Pinching smooth things such as coins and glasses needs grip at the end of a prosthetic thumb, where this part meets the index and middle fingers with about 40 N. Measured from the thumb's last joint, the nylon tip leaves a stepped seat: a flat facing the palm, 2.5 mm in front of the joint, from 10 to 19 mm up, and a flat end at 19 mm. The finished thumb should be a smooth shape about 17 mm wide and 24 mm long, with no ledge to catch on pockets; skin grease, water and daily wear are normal, and 200 are needed a year.

Grip and wear call for rubber, and NBR stands skin grease. It is moulded as one L-shaped cap that covers both the gripping face and the thumb's end, so no seam lies where the finger presses. The step in the seat takes the push across the glue joint.

The outside continues the thumb's own curve, flush with the nylon. That leaves up to about 4.7 mm of rubber on the gripping face and 5 mm at the end, enough to give round a small object.

Four grooves, cut with a 1.1 mm round and 2.4 mm apart, run across the face. They give edges that hold a thin rim and let water out. They are no deeper than half their round, so the pad leaves a mould that opens front to back without loose cores. The parting line then runs along the sides and over the thumb's end; a mould that opens sideways would leave it down the middle of the gripping face, where the finger presses.

The model, in CadQuery:

```python
"""Thumb pad."""

import math
import cadquery as cq

TIP_GROOVE_PITCH = 2.4
THUMB_TIP_ROWS = [(-6, -9.3, 9.3, -8, 8.5, 3, 3), (2, -9.3, 9.3, -8.3, 8.5, 3, 3), (11, -8.8, 8.8, -7, 7, 3, 3), (20, -8.2, 8.2, -5.2, 5.3, 3.2, 3),
                  (23, -7.4, 7.4, -3.6, 3.8, 3.2, 3), (24, -5.8, 5.8, -1.8, 1.8, 3, 3)]
THUMB_CAP = [(-12, 19), (2.5, 19), (2.5, 10), (12, 10), (12, 30), (-12, 30)]


def even(rows, count):
    """Rows at even steps, on curves that pass through the given ones and never overshoot them."""
    steps = [max(abs(v - u) for u, v in zip(a, b)) ** 0.6 for a, b in zip(rows, rows[1:])]
    rates = [[(v - u) / h for u, v in zip(a, b)] for a, b, h in zip(rows, rows[1:], steps)]
    slopes = [rates[0], *([2 * p * q / (p + q) if p * q > 0 else 0 for p, q in zip(a, b)] for a, b in zip(rates, rates[1:])), rates[-1]]
    out = []
    for i in range(count):
        s, k = i * sum(steps) / (count - 1), 0
        while k < len(steps) - 1 and s > steps[k]:
            s, k = s - steps[k], k + 1
        t, h = s / steps[k], steps[k]
        out.append([(1 + 2 * t) * (1 - t) ** 2 * a + t * (1 - t) ** 2 * h * p + t * t * (3 - 2 * t) * b + t * t * (t - 1) * h * q
                    for a, b, p, q in zip(rows[k], rows[k + 1], slopes[k], slopes[k + 1])])
    return out


def ring(x0, x1, y0, y1, n_front, n_back, mid, count):
    """Points (x, y) at even steps round a section that is widest at y = mid; fullness 2 is an ellipse, 6 nearly square."""
    points = []
    for way, depth, n in ((1, y1 - mid, n_back), (-1, y0 - mid, n_front)):
        turns = [k * math.pi / 200 for k in range(201)]
        reach = [(abs(math.cos(t)) ** n + abs(math.sin(t)) ** n) ** (-1 / n) for t in turns]
        fine = [((x0 + x1) / 2 + way * (x1 - x0) / 2 * r * math.cos(t), mid + depth * r * math.sin(t)) for t, r in zip(turns, reach)]
        run = [0]
        for a, b in zip(fine, fine[1:]):
            run.append(run[-1] + math.dist(a, b))
        for s in (run[-1] * k / count for k in range(count)):
            i = sum(r <= s for r in run) - 1
            points.append(tuple(a + (b - a) * (s - run[i]) / (run[i + 1] - run[i]) for a, b in zip(fine[i], fine[i + 1])))
    return points


def lofted(rings):
    """A smooth solid through rings of points, each ring drawn as two splines."""
    wires = []
    for points in rings:
        half = len(points) // 2
        ways = [(points[k + 1] - points[k - 1]) * 0.5 for k in (0, half)]
        runs = ((points[:half + 1], ways), (points[half:] + points[:1], ways[::-1]))
        wires.append(cq.Wire.assembleEdges(
            [cq.Edge.makeSpline(run, tangents=ends, parameters=list(range(half + 1)), scale=False) for run, ends in runs]))
    return min(cq.Solid.makeLoft(wires), cq.Solid.makeLoft(wires[::-1]), key=lambda solid: round(solid.Area()))  # the one without a twist


def limb(rows, count=18):
    return lofted([[cq.Vector(*p, z) for p in ring(*row, (row[2] + row[3]) / 2, 10)] for z, *row in even(rows, count)])


cap = cq.Workplane("YZ").polyline(THUMB_CAP).close().extrude(15, both=True)
grooves = (
    cq.Workplane("YZ")
    .pushPoints([(6.9 - 0.42 * k, 12 + k * TIP_GROOVE_PITCH) for k in range(4)])
    .circle(1.1 / 2)
    .extrude(30, both=True)
)

result = cq.Workplane(obj=limb(THUMB_TIP_ROWS, 14)).intersect(cap).cut(grooves)
```
